- First gear of the drive that moves a CD pickup, fixed on the shaft of a small DC motor.
- Shaft: 1.5 mm diameter, with a fine straight knurl whose crests stand 0.02 mm a side higher, ending 9 mm from the motor's face.
- Mating wheel: 28 teeth, module 0.4, 20° pressure angle, polyamide. It lies between 6.6 and 8.4 mm from the motor's face, its axis 8.06 mm from the shaft.
- The 0.06 mm beyond the nominal centre distance is for running play.
- Torque: 4 N mm at stall, both ways.
- No grease can be counted on; -20 to +70 °C.
- Needed: 500,000 a year.

An 8.0 mm nominal centre distance at module 0.4 means 40 teeth in all, so this gear has 12. I mould it in acetal, which runs well dry against the polyamide wheel.

It is 3 mm long and sits flush with the shaft's end, from 6 to 9 mm. That overlaps the wheel by 0.6 mm on each side, so small errors in pressing on do not narrow the mesh.

The bore is 1.48 mm, a 0.02 mm press on the shaft's 1.5 mm and 0.06 mm over the crests of its knurl, which bite into the acetal. Between bore and tooth roots 1.16 mm of wall remains, enough to take the press and a small gate on the end face.

At stall the tooth force is 4 / 2.4 = 1.7 N. Over the wheel's 1.8 mm width that is about 10 MPa at the root, low for acetal. The teeth are also thinned by 0.06 mm for backlash.

CAD program (FreeCAD, mm):

```python
"""Motor pinion. z = 0 is its end toward the motor, 6 mm from the motor's face."""

import FreeCAD as App
import Part
from FreeCAD import Vector
from math import acos, cos, degrees, pi, radians, sin, tan

PRESS = 0.02


def polar(r, angle):
    return Vector(r * cos(radians(angle)), r * sin(radians(angle)), 0)


MOTOR_SHAFT = 1.5
MODULE = 0.4
BACKLASH = 0.06
PINION_Z = 12


def teeth(count, module=MODULE, shift=0):
    """Involute teeth of 20 degrees, the first on +x."""
    r, pressure = module * count / 2, radians(20)
    root, tip, step = r + (shift - 1.25) * module, r + (shift + 1) * module, 360 / count

    def rise(a):
        return tan(a) - a

    def half(rho):
        thickness = (pi / 2 + 2 * shift * tan(pressure) - BACKLASH / module) / count
        return degrees(thickness + rise(pressure) - rise(acos(min(r * cos(pressure) / rho, 1))))

    edges = []
    for a in (k * step for k in range(count)):
        start, end = polar(root, a - half(root)), polar(root, a + half(root))
        tip_start, tip_end = polar(tip, a - half(tip)), polar(tip, a + half(tip))
        edges += [
            Part.Arc(start, polar(r, a - half(r)), tip_start).toShape(),
            Part.LineSegment(tip_start, tip_end).toShape(),
            Part.Arc(tip_end, polar(r, a + half(r)), end).toShape(),
            Part.LineSegment(end, polar(root, a + step - half(root))).toShape(),
        ]
    return Part.Face(Part.Wire(edges))


count = PINION_Z
shift = 0

pinion = (
    teeth(count, shift=shift)
    .extrude(Vector(0, 0, 3))
    .cut(Part.makeCylinder((MOTOR_SHAFT - PRESS) / 2, 3))
)

result = pinion
Part.show(result)
```
